Water for the cannon rises through a turning spindle and must then go off level to the right. Design that corner. The datum is where the two axes cross.

Both pipes are stainless 304, 78 mm outside and 70 bore, welded on: the lower mouth 44 mm below the datum, the right one 44 mm beside it. A sprinkler valve screws in on top, on the riser's axis: G 1/2, thread 13 long, seated 50 mm above the datum, and fed from the main flow. An electric box of about 2 kg hangs on a flat face 50 mm to the left, by two M6 screws, 17 and 33 mm below the datum, reaching 7 mm in.

Flow is 80 L/s at 12 bar. Recoil bends the lower mouth with up to 440 N m. I'd like little pressure loss. 100 a year.

A turn of 44 mm radius on a 70 mm bore is so tight that water would leave the inner wall. A 3 mm guide vane, 34 mm from the bend's axis, holds it there. Vane, valve boss and box pad in one piece suggest an investment casting, and 304 welds to both pipes.

The wall is 4 mm, as in the pipes. Pressure asks little of it: 1.2 × 35 / 4 = 10.5 MPa. The 440 N m gives 27 MPa as in a plain tube. A bend this tight flattens under load, which raises that about 3.5 times, to some 95 MPa, still under the yield.

The 30 mm boss on top is tapped G 1/2, 16 mm deep, with a 19 mm passage to the bore. The pad's M6 threads are 8.5 mm deep in blind holes, so none reaches the water.

The part in build123d (millimetres):

```python
"""Riser elbow."""

from build123d import *

UP = (0, 0, 1)
RIGHT = (1, 0, 0)
LEFT = (-1, 0, 0)
AHEAD = (0, 1, 0)
CUT = Mode.SUBTRACT
HANGING = (Align.CENTER, Align.CENTER, Align.MAX)
G14, G12, G212 = 13.16, 20.96, 75.18
PITCH = {3: 0.5, 4: 0.7, 5: 0.8, 6: 1, 8: 1.25, 10: 1.5, 12: 1.75, 16: 2, G14: 1.337, G12: 1.814, G212: 2.309}
PIPE_D = 78
LOOP_BORE = 70
VANE_R = 34
VANE_T = 3
LOOP_Z = 750
ELBOW_R = 44
STALK_Z, PAD_X, PAD_SCREWS = 800, -50, (717, 733)


def at(x=0, y=0, z=0, way=UP, side=None):
    """A place whose z axis points along way, and its x axis along side."""
    return Plane((x, y, z), x_dir=side or (AHEAD if abs(tuple(way)[0]) == 1 else RIGHT), z_dir=way).location


def holes(spots, diameter, depth, face=Location()):
    """Plain holes, or tapped through holes, that go depth into a face at spots (x, y)."""
    with Locations(*[face * Pos(*spot) for spot in spots]):
        Cylinder(diameter / 2, depth, align=HANGING, mode=CUT)


def drilled(spots, diameter, depth, face=Location()):
    """Blind holes that end in the drill's point."""
    holes(spots, diameter, depth, face)
    with Locations(*[face * Pos(*spot, -depth) for spot in spots]):
        Cone(0, diameter / 2, 0.3 * diameter, align=HANGING, mode=CUT)


def tapped(spots, size, depth, face=Location()):
    """Blind tapped holes, drilled three pitches deeper than the thread."""
    drilled(spots, round(size - PITCH[size] + 0.01, 1), depth + 3 * PITCH[size], face)
    holes(spots, size, depth, face)


CENTRE = [(0, 0)]


def bend_form(diameter, radius):
    """A solid quarter turn that rises along the z axis from -radius and leaves toward +x."""
    with BuildPart() as form:
        with BuildSketch(Plane.XY.offset(-radius)):
            Circle(diameter / 2)
        revolve(axis=Axis((radius, 0, -radius), AHEAD), revolution_arc=90)
    return form.part


def elbow_waterway():
    """The bore of a monitor's elbow, parted by a cast-in guide vane that keeps the water on the inside of the turn"""
    with BuildPart() as waterway:
        with BuildSketch(Plane.XY.offset(-ELBOW_R)) as section:
            Circle(LOOP_BORE / 2)
            with Locations((ELBOW_R - VANE_R, 0)):
                Rectangle(VANE_T, PIPE_D, mode=CUT)
            fillet(section.vertices().filter_by(lambda corner: abs(corner.Y) > VANE_T), 1.5)
        revolve(axis=Axis((ELBOW_R, 0, -ELBOW_R), AHEAD), revolution_arc=90)
    return waterway.part


def riser_elbow_form():
    """The elbow's outside, with the sprinkler's boss and the junction box's pad."""
    with BuildPart() as form:
        add(bend_form(PIPE_D, ELBOW_R))
        with Locations((0, 0, STALK_Z - LOOP_Z)):
            Cylinder(15, 62, align=HANGING)
        with BuildSketch(Plane((PAD_X, 0, sum(PAD_SCREWS) / 2 - LOOP_Z), x_dir=UP, z_dir=RIGHT)):
            SlotCenterToCenter(PAD_SCREWS[1] - PAD_SCREWS[0], 18)
        extrude(amount=35)
    return form.part


with BuildPart() as elbow:
    add(riser_elbow_form())
    add(elbow_waterway(), mode=CUT)
    holes(CENTRE, 19, STALK_Z - LOOP_Z, at(z=STALK_Z - LOOP_Z, side=AHEAD))
    holes(CENTRE, G12, 16, Pos(0, 0, STALK_Z - LOOP_Z))
    for z in PAD_SCREWS:
        tapped(CENTRE, 6, 8.5, at(PAD_X, 0, z - LOOP_Z, LEFT))

result = elbow.part
```
